Moving half of a twist switch in a lamp head.

- Datum: the lamp board's rear face, z = 0. The part sits on it, where the board is free from 10 to 14.4 mm across and can have copper pads.
- Opposite stands a plated metal rim, 12.8 to 14.8 mm across. With the lamp off it is at z = 0.81, and it comes 0.75 mm nearer with each turn, rotating as it comes.
- The lamp must light within 200 degrees and stay lit over at least 90 degrees more, so that a jolt does not put it out.
- The part also ends the turn, at 270 degrees.
- With the lamp off, at least 0.2 mm must stay open.
- The bore round it, 15 mm across, is joined to the rim; touching it would light the lamp.
- 20 mA; 200,000 a year.

A rotating rim calls for a contact that is the same all the way round, and the overtravel calls for a spring. A slightly curved ring is both.

It is 14 mm outside and 1.2 mm wide, so it overlaps the rim and stays 0.5 mm clear of the bore. The strip is phosphor bronze, 0.25 mm thick, bent to a radius of 100 mm. Its ends then rise 7²/200 = 0.245 mm, and it stands 0.5 mm high in all.

With the lamp off, 0.32 mm stays open. The rim meets the raised ends after about 150 degrees and has pressed the ring flat at 270 degrees, where solid metal on the board stops the turn. Flattening bends the strip to only about 140 MPa (110 GPa x 0.25 / 200), so it springs back each time.

The two low points lie on the board and are soldered there, which leaves the raised ends free. It is blanked, curved in one bend and nickel plated.

The model, in FreeCAD:

```python
"""Rim contact. Curved ring, soldered to the board where it lies on it; the rear body's rim presses it flat. Drawn free."""

import FreeCAD as App
import Part
from FreeCAD import Vector

RIM_D, RIM_W, RIM_T = 14, 1.2, 0.25
RIM_BOW = 100  # radius of its curve: it gives 0.25 under 2 N, and the lamp stays lit over the last third of a turn


def make_ring(d, bore, length):
    return Part.makeCylinder(d / 2, length).cut(Part.makeCylinder(bore / 2, length))


start = Vector(0, -RIM_D, RIM_BOW + RIM_T)
axis = Vector(0, 1, 0)
outer = Part.makeCylinder(RIM_BOW + RIM_T, 2 * RIM_D, start, axis)
inner = Part.makeCylinder(RIM_BOW, 2 * RIM_D, start, axis)

ring = make_ring(RIM_D, RIM_D - 2 * RIM_W, RIM_BOW).translated(Vector(0, 0, -RIM_T))
contact = outer.cut(inner).common(ring)

result = contact
Part.show(result)
```
